Folded clothes lie on this panel, the floor of a wide drawer.

- The four walls are plywood, 12 mm thick. Each has a groove 6.5 mm wide and 5 mm deep on its inner face.
- Groove floors are 786.2 mm apart across the drawer and 364 mm apart front to back. The clear space between the walls is 776.2 × 354 mm.
- The walls are glued up round the panel, which must never hold a corner joint open.
- Load: 150 N of clothes, spread out.
- Bedroom air, dry in winter and damp in summer.
- Four in each chest, 2,400 a year.

Plywood 6 mm thick goes into the 6.5 mm grooves with room for glue, and it hardly changes size with the seasons. A solid wood panel this wide could swell enough to push the walls apart.

The panel is 784.7 × 362.5 mm, 1.5 mm less than the groove floors allow each way. The corner joints can therefore close fully, and with the panel centred each edge still sits 4.25 mm deep in its groove.

The load is carried over the short span, front to back. Per millimetre of width the moment is 150 × 354 / (8 × 776) = 8.6 N mm, and 6 × 8.6 / 6² gives 1.4 MPa. Sag is about 1.2 mm, so no rib or centre support is needed.

The shape is a plain rectangle, sawn from sheet with no further machining.

The part in CadQuery (millimetres):

```python
"""Wide box bottom."""

import cadquery as cq

WIDTH = 866
PANEL = 20  # rails, and boards with their veneers
INNER = WIDTH - 2 * PANEL
THIN = 6  # back and drawer bottoms
THIN_PLAY = 1.5
SLIDE_T = 12.7
SIDE_PLAY = 0.2  # each slide's sprung mounting tabs take up 0 to 0.5 of extra room
WIDE, NARROW = "Wide", "Narrow"
OPENING = {WIDE: INNER, NARROW: (INNER - PANEL) / 2}
BOX_W = {size: opening - 2 * (SLIDE_T + SIDE_PLAY) for size, opening in OPENING.items()}
BOX_L = 378
BOX_T = 12
BOX_GROOVE = 5
size = WIDE

inset = 2 * (BOX_T - BOX_GROOVE) + THIN_PLAY
bottom = cq.Workplane("XY").box(BOX_W[size] - inset, BOX_L - inset, THIN)

result = bottom
```
